- Carries the tyre that drives one shoe of a 350 g toy robot.
- Axle: 2 mm steel, knurled where this part sits. It must turn with the axle and never slip on it.
- Tyre: soft, 22 mm outside, 17.6 mm bore, 8 mm wide, with an inner groove 0.4 mm deep round its middle. It must not walk off sideways when the robot turns.
- Bearing walls to either side leave 9.1 mm in all. The axle's seats in them are greased.
- Torque: up to 60 mN·m, if a child holds the robot down while the motor stalls.
- 160 rpm, smooth indoor floors, some dust.
- Left and right shoes use the same part; 400,000 a year.

The tyre's bore is 17.6 mm, so an 18 mm rim stretches it by about 2% and makes it grip. A bead 0.4 mm high round the middle of the rim sits in the tyre's groove and holds it against side forces.

Acetal (POM) is stiff enough for so light a load, and injection moulding forms bead and bore together. The mould parts through the middle of the bead, so both sides draw freely.

The hub runs the wheel's full 8 mm, with a bore of 1.97 mm pressed on the knurled axle. At 60 mN·m the shear round the bore is 60 / (2π × 1² × 8) = 1.2 MPa. The hub's wall is 1.4 mm.

The press fit is why the wheel isn't ABS. Even without the knurl's crests, the axle stretches the bore by 0.03 / 1.97 = 1.5%. In ABS, at a modulus of 2200 MPa, that leaves a lasting hoop stress of 0.015 × 2200 × 0.79 = 26 MPa, where 0.79 allows for the thick wall. This is over half of ABS's yield stress of some 43 MPa, and grease from the seats helps ABS to crack under stress. A split hub slips on the axle. Acetal, at 2700 MPa, starts at 0.015 × 2700 × 0.79 = 32 MPa, about half its yield stress of some 65 MPa. The stress then eases as the acetal creeps, and grease doesn't crack it. The knurl's crests, sunk in the bore, still keep the hub from turning when the press fit has eased. The model has the wheel's finished sizes, and the mould allows for acetal's shrinkage of about 2%.

A web 1.5 mm thick joins hub and rim, and the rim is about 1.3 mm, so no section is thick enough to sink badly. Both faces are alike: the wheel fits either shoe, either way round. Chamfers at the bore lead the axle in.

CAD program (CadQuery, mm):

```python
"""Drive wheel, moulded in acetal (POM). These are finished sizes: the mould allows for about 2% shrinkage."""

import cadquery as cq

WHEEL_W = 8
WHEEL_BORE = 1.97
RIM_D = 18


def spool(half_section):
    """A wheel from the half of its section above the middle plane."""
    profile = [*half_section, *((r, -z) for r, z in half_section[::-1])]
    return cq.Workplane("XZ").polyline(profile).close().revolve(360, (0, 0), (0, 1))


r, w, bore = RIM_D / 2, WHEEL_W / 2, WHEEL_BORE / 2

result = spool([(bore, w - 0.3), (bore + 0.3, w), (2.4, w), (2.5, 0.75), (r - 1.4, 0.75), (r - 1.3, w), (r - 0.05, w), (r, 1.2), (r + 0.4, 0.8)])
```
